Stones and gate edges chew up the screw heads under our racing drone, and then nobody can undo them. Please design a guard for the middle of its belly, which is a flat plate.

Six M2 screws come up through there, with heads 3.8 mm across and 1.4 mm high: at (±10, -31.2), (±10, -11.2) and (±12.5, -1), with x from the centreline and y aft. The plate has a cooling slot 7.4 mm wide along the centreline, from y -34.2 to -8.2. A thin aerial lead comes from the nose along the belly and goes up through that slot ahead of y -14. Leave both as free as you can.

A hard landing can put 160 N on the guard. It should weigh next to nothing. 400 a year.

The six screws that need guarding also hold the guard, so it adds no fixings. It is 3 mm thick. Each head sits in a recess 4.4 mm across and 2 mm deep, 0.6 mm below the surface, and clamps a 1 mm floor against the plate. A 2.5 mm guard with the same floor would sink the heads only 0.1 mm. That is too little: sintering holds such a depth only to about ±0.2 mm, so a head could stand 0.1 mm proud, and slight wear would bare the others.

In plan it is a U, open to the front. The gap between its legs is 10 to 13.6 mm wide, so the lead has a lane and most of the cooling slot stays open; the bridge covers only its last 5.4 mm. Two short feet reach back to the rear screws.

I sinter it in PA12, which is light, tough and slides over stones. If a stone puts the whole 160 N on 10 mm², that is 16 MPa, well within the material. The thinnest walls, 0.9 mm beside the rear recesses, will wear or chip first.

CAD program (OpenSCAD, mm):

```openscad
// Belly skid.

$fn = 96;

M2_PRINTED = 2.4;
HEAD_D = 3.8;
MID_POST = [12.5, -1];
STACK_Y = -21.2;
STACK_PITCH = 20;
SKID_T = 3;
SKID_FLOOR = 1;
eps = 0.01;

// A point and its mirror image across the aircraft.
function pair(point) = [point, [-point[0], point[1]]];

// The corners of one side, front to rear, closed by those of the other.
function both_sides(corners) = [
    each corners,
    for (i = [len(corners) - 1 : -1 : 0])
        let (c = corners[i])
        if (c[0] != 0) [-c[0], c[1], c[2]]
];

function unit(v) = v / norm(v);

// The arc of radius r that rounds corner p between its neighbours a and b.
function corner_arc(a, p, b, r) =
    let (
        u = unit(a - p),
        v = unit(b - p),
        half = acos(u * v) / 2,
        centre = p + unit(u + v) * r / sin(half),
        start = p + u * r / tan(half) - centre,
        from = atan2(start[1], start[0]),
        turn = atan2(cross(-u, v), -u * v),
        steps = max(2, ceil(abs(turn) * $fn / 360))
    )
    [for (i = [0 : steps])
        let (angle = from + turn * i / steps)
        centre + r * [cos(angle), sin(angle)]];

// A face through corners [x, y, radius].
module rounded(corners) {
    n = len(corners);
    xy = [for (c = corners) [c[0], c[1]]];
    polygon([
        for (i = [0 : n - 1])
            each corner_arc(xy[(i + n - 1) % n], xy[i], xy[(i + 1) % n], corners[i][2])
    ]);
}

function square_pattern(y) = [
    for (sy = [-1, 1], sx = [1, -1])
        [sx * STACK_PITCH / 2, y + sy * STACK_PITCH / 2]
];

STACK_HOLES = square_pattern(STACK_Y);

x = STACK_HOLES[0][0];
front = STACK_HOLES[0][1];
rear = STACK_HOLES[2][1];
post_x = MID_POST[0];
post_y = MID_POST[1];

module skid() {
    difference() {
        linear_extrude(SKID_T)
            rounded(both_sides([
                [5, rear - 2.4, 2],
                [6.8, front - 3.2, 2.8],
                [x + 3.2, front - 3.2, 3],
                [x + 3.2, -22, 1],
                [14.5, -20.8, 1],
                [14.5, -5.8, 1],
                [13.4, -4.6, 0.4],
                [post_x + 3.1, -3, 1.5],
                [post_x + 3.1, post_y + 3.1, 3],
                [post_x - 3.1, post_y + 3.1, 3],
                [7, -5, 2]
            ]));
        for (p = concat(STACK_HOLES, pair(MID_POST)))
            translate(p) {
                translate([0, 0, -eps])
                    cylinder(h = SKID_T + 2 * eps, d = M2_PRINTED);
                translate([0, 0, -eps])
                    cylinder(h = SKID_T - SKID_FLOOR + eps, r = HEAD_D / 2 + 0.3);
            }
    }
}

skid();
```
